Cooling air enters a mower's engine bay through a window in a flat, 2 mm steel side panel. Cover the window from behind, so that air passes but twigs and clumps of grass don't.

The window's corners, with y rearward and z up, are (−372, 366), (−365, 436), (−325, 470), (−240, 494) and (−135, 499). Behind the panel, the frame's side plate blocks everything ahead of y −377 up to z 383. A frame rim lies below; its top runs from (−376, 346) to (−86, 509). Keep clear of both.

The cover is fixed permanently to the panel's back. The panel is painted afterwards, but the cover should stay unpainted, so it has to stand rain and wet grass as it is. At least 40% of the perforated field should be open. There is one window on each side of the machine: 600 covers a year.

Because it stays bare in the wet, the cover is stainless 304. At 1 mm it is thin enough to spot-weld to the panel and stiff enough over a window of this size. The laser cuts outline and openings in one run.

The openings are slots of 22 × 4 mm, staggered, on a pitch of 26 × 7.5 mm. The 4 mm height stops twigs, and the length keeps the field open: 22 × 4 / (26 × 7.5) = 45%. Round holes of 4 mm would need far more piercings for the same air.

The outline is the window grown by 5 to 9 mm on most sides, for the weld spots. At the lower front corner only 3 mm of overlap is possible, as the side plate begins there: the mesh ends at y −375. Its lower edge stays about 8 mm clear of the rim. The slots keep at least 3 mm from the outline, so the border is unbroken.

The part in CadQuery (millimetres):

```python
"""Side mesh, drawn flat: its x is the brief's y (rearward), its y is the brief's z (up)."""

import math
import cadquery as cq

MESH_T = 1
SIDES = (1, -1)


def sides_of(points):
    return list(zip(points, [*points[1:], points[0]]))


def perforations(points, size, pitch, margin):
    """Centres of a staggered field of holes (length, width) inside a convex, clockwise outline."""

    def within(x, y):
        return all(
            ((x - x0) * (y1 - y0) - (y - y0) * (x1 - x0)) / math.dist((x0, y0), (x1, y1)) > margin
            for (x0, y0), (x1, y1) in sides_of(points)
        )

    xs, ys = zip(*points)
    holes = []
    for j in range(int(min(ys) // pitch[1]), int(max(ys) // pitch[1]) + 1):
        for i in range(int(min(xs) // pitch[0]), int(max(xs) // pitch[0]) + 1):
            x, y = (i + (j % 2) / 2) * pitch[0], j * pitch[1]
            if all(within(x + u * size[0] / 2, y + v * size[1] / 2) for u in SIDES for v in SIDES):
                holes.append((x, y))
    return holes


edge = [(-375, 356), (-373, 440), (-329, 478), (-241, 502), (-112, 505)]
hole = (22, 4)

result = (
    cq.Workplane("XY")
    .polyline(edge)
    .close()
    .pushPoints(perforations(edge, hole, (26, 7.5), 3))
    .rect(*hole)
    .extrude(MESH_T)
)
```
